A 6.35 mm shaft carries slow movement from an actuator's greased gear case into its dry switch room, and needs a bearing that also seals the wall between them. Distances run along the shaft from the axis of the gear that drives it. The driven wheel's hub ends at 12 mm, and the first cam starts at 123.1. The wall has a 35 mm bore from 70 to 93.75, which must hold the shaft true to its gear mesh; from there its mouth widens to 38 mm at 96, as a lead-in for an O-ring. At 112 a 3.04 mm plate with a 12.2 mm hole is to be clamped by a 6 mm high M12 nut. The shaft makes less than one turn over the machine's full travel. Quantity: 300 a year, two per monitor.

Slow turning under almost no load needs no rolling bearing: a steel shaft runs well in plain brass, which also turns cleanly. The tube spans from 12.1 to 123.0 mm, 0.1 short of the wheel and of the cam, so it also keeps the shaft in place endways.

Two collars of 34.97 mm fit the wall's bore, one at each end, and hold the long tube square to the gear. The outer one is 10 mm wide and carries an O-ring. A second, small O-ring sits round the shaft in a recess behind the wheel, so grease is stopped on both paths.

The shaft bears over 62 mm. Beyond 76 mm the bore opens from 6.38 to 6.6, so that end needs no fine finish. Collars and bearing are cut in one chucking, which keeps them concentric.

An 18 mm shoulder at 112 takes the plate, and the M12 thread behind it takes the nut.

CAD program (FreeCAD, mm):

```python
"""Cam tube."""

import FreeCAD as App
import Part
from FreeCAD import Vector

CLEAR = {3: 3.4, 4: 4.5, 5: 5.5, 6: 6.6, 8: 9, 10: 11, 12: 13.5, 16: 18}
EASE = 0.5  # lead-in chamfers
GROOVE_W = 4.15
GROOVE_DEEP = 2.5


def steps(z, *lengths):
    """One side of a turned piece as (r, z), from z on: each length is (diameter, end) or (diameter, diameter at its end, end)."""
    line = []
    for *ds, end in lengths:
        line += [p for p in ((ds[0] / 2, z), (ds[-1] / 2, end)) if not line or p != line[-1]]
        z = end
    return line


def eased(outside, inside, by=EASE):
    """The closed section of a turned piece, with a chamfer on each square edge."""
    line = outside + inside[::-1]
    section = []
    for a, p, b in zip(line[-1:] + line, line, line[1:] + line[:1]):
        corner = Vector(*p)
        u, v = corner - Vector(*a), Vector(*b) - corner
        shortest = min(u.Length, v.Length)
        u.normalize()
        v.normalize()
        if p[0] and u.cross(v).z > 0.99 and shortest > 1.5 * by:
            section += [(round(q.x, 3), round(q.y, 3)) for q in (corner - u * by, corner + v * by)]
        else:
            section.append(p)
    return section


CAM_PILOT = 35
CAM_PILOT_END = 70.5
CAM_BOSS_FACE = 96
PARTITION_X = 112
CAM_SHAFT_D = 6.35
SPACER_H = 6  # of the spacers on the plate, under the switches that the cams work
CAM_Z = (PARTITION_X + SPACER_H + 5.1, PARTITION_X + SPACER_H + 14.2)
CAM_RING_SEAT = (8.5, 2.2)
CAM_TUBE_BORE = CAM_SHAFT_D + 0.03
CAM_TUBE_ENDS = (12.1, CAM_Z[0] - 0.1)
CAM_BEARING_END = 76  # from here on the tube is clear of the shaft
CAM_TUBE = eased(steps(CAM_TUBE_ENDS[0], (15, CAM_PILOT_END), (CAM_PILOT - 0.03, CAM_PILOT_END + 3), (16, CAM_BOSS_FACE - 10), (CAM_PILOT - 0.03, CAM_BOSS_FACE), (18, PARTITION_X),
                       (12, PARTITION_X + 1.5), (9.5, PARTITION_X + 4), (12, CAM_TUBE_ENDS[1])),
                 steps(CAM_TUBE_ENDS[0], (CAM_RING_SEAT[0], CAM_TUBE_ENDS[0] + CAM_RING_SEAT[1]), (CAM_TUBE_BORE, CAM_BEARING_END), (CLEAR[6], CAM_TUBE_ENDS[1])), 0.3)  # M12
CAM_TUBE_GROOVES = [(CAM_PILOT, CAM_BOSS_FACE - 5)]


def spin(section):
    """Revolves a section of (r, z) about z."""
    outline = Part.makePolygon([Vector(r, 0, z) for r, z in section + section[:1]])
    return Part.Face(outline).revolve(Vector(0, 0, 0), Vector(0, 0, 1), 360)


def groove_section(d, z):
    return [(d / 2 - GROOVE_DEEP, z - GROOVE_W / 2), (d / 2 + 1, z - GROOVE_W / 2), (d / 2 + 1, z + GROOVE_W / 2), (d / 2 - GROOVE_DEEP, z + GROOVE_W / 2)]


def turned(section, groove_places=()):
    piece = spin(section)
    for d, z in groove_places:
        piece = piece.cut(spin(groove_section(d, z)))
    return piece


result = turned(CAM_TUBE, CAM_TUBE_GROOVES)
Part.show(result)
```
